Design the right-hand link between a desk flap's pivot and the slide that carries it. Datum is the pivot axis; distances are behind and below it.

- Pivot: a torque hinge with a knurled barrel, 12 mm in diameter and 20 long, held fast against 3 N m.
- Slide carriage: a flat face on the outer side, with M4 threads 16 and 66 behind, 25.5 below.
- Tie rail: an 18 mm board that butts against the inner side, from 3 ahead to 67 behind, its middle 41.5 below.
- Fixed rail: with the flap drawn, its rear face is 5 ahead and its top 14 below. Do not touch it.
- Deck: 53.5 below. Ceiling: 14.5 above.
- Flap: 25 mm thick and in the link's own plane. Lying level, it begins 12 ahead, with its mid-thickness at the height of the axis; to shut, it is first drawn out from under the ceiling, then swings up and back through 125 degrees about the pivot. Do not touch it.

Sideways there is room for about 4 mm. The pivot pulls up with at most about 630 N. The flap must come out for service. 300 a year, indoors.

Everything to be joined lies on one plane, so a flat plate does the job: S235 steel, 3.04 mm thick, laser-cut. The load is modest for it. The front carriage screw takes 630 x 41 / 50 + 315 = 832 N, which is 68 MPa of bearing pressure.

The barrel sits in an eye of 11 mm radius, leaving 5 mm of steel around it. The eye reaches over the fixed rail and clears its top by 3 mm. The flap turns 1 mm clear of the eye, and behind the eye the plate's upper edge slopes down at 45 degrees to leave room for the shut flap. Below the eye the plate's front edge stops 3 mm ahead of the axis, 2 mm short of that rail. The lower edge stays 3 mm above the deck.

Two 4.5 mm holes take the carriage screws, and removing these frees the flap. Two countersunk holes, 46 mm apart, hold the tie rail from the outer side. The hinge seat is reamed to 12 mm for a press fit and masked when the plate is zinc-plated, so that the coating does not change the fit.

The model, in OpenSCAD:

```openscad
// Carrier right. x runs back from the pivot and y up. With its two screws out of each carriage, the drawn flap lifts out of the desk.

$fn = 96;

PANEL = 18;
BEARER_H = 39.5;
BEARER_W = 55;
FLAP_T = 25;
FLAP_Y = 28;
FLAP_L = 282;
PIVOT_Y = 60;  // with the flap drawn out
GLIDE_T = 1.5;
PIVOT_H = BEARER_H + GLIDE_T + FLAP_T / 2;
STOWED_Y = FLAP_Y + FLAP_L;
SLIDE_L = 350;
SLIDE_W = 22;
BUFFER = 15;
SLIDE_Y = BEARER_W + 1;
SLIDE_H = 28;
CARRIAGE_L = 80;
CARRIAGE_PITCH = 50;
CARRIAGE_AT = SLIDE_L - BUFFER - CARRIAGE_L / 2;  // its middle along the rail, stowed
CARRIAGE_SCREWS = [for (s = [-1, 1]) SLIDE_Y + CARRIAGE_AT + s * CARRIAGE_PITCH / 2 - STOWED_Y];  // behind the pivots
PLATE_T = 3.04;
CARRIER_L = 78;
EYE_R = 11;
BARREL_D = 12;
CATCH_T = 2;
TIE_H = 12;
TIE_SCREWS = [12, 58];
TIE_Y = BEARER_W + CATCH_T - PIVOT_Y;  // its front edge, from the pivots
CLEAR_4 = 4.5;
HEAD_R = 4 + 0.1;

tail = TIE_Y + CARRIER_L;
low = TIE_H - PANEL / 2 - PIVOT_H;
high = SLIDE_H + SLIDE_W / 2 - PIVOT_H;
touch = EYE_R * cos(45);
eps = 0.01;

module hole(d) {
    translate([0, 0, -eps])
        cylinder(d = d, h = PLATE_T + 2 * eps);
}

module csk_hole(d, head_r) {
    hole(d);
    // 90 degree countersink
    translate([0, 0, PLATE_T - head_r])
        cylinder(r1 = 0, r2 = head_r + eps, h = head_r + eps);
}

difference() {
    linear_extrude(PLATE_T)
        union() {
            polygon([
                [TIE_Y, 0], [TIE_Y, low], [tail, low], [tail, high],
                [2 * touch - high, high], [touch, touch]
            ]);
            circle(r = EYE_R);
        }

    hole(BARREL_D);

    for (x = CARRIAGE_SCREWS)
        translate([x, SLIDE_H - PIVOT_H, 0])
            hole(CLEAR_4);

    for (x = TIE_SCREWS)
        translate([TIE_Y + x, TIE_H - PIVOT_H, 0])
            csk_hole(CLEAR_4, HEAD_R);
}
```
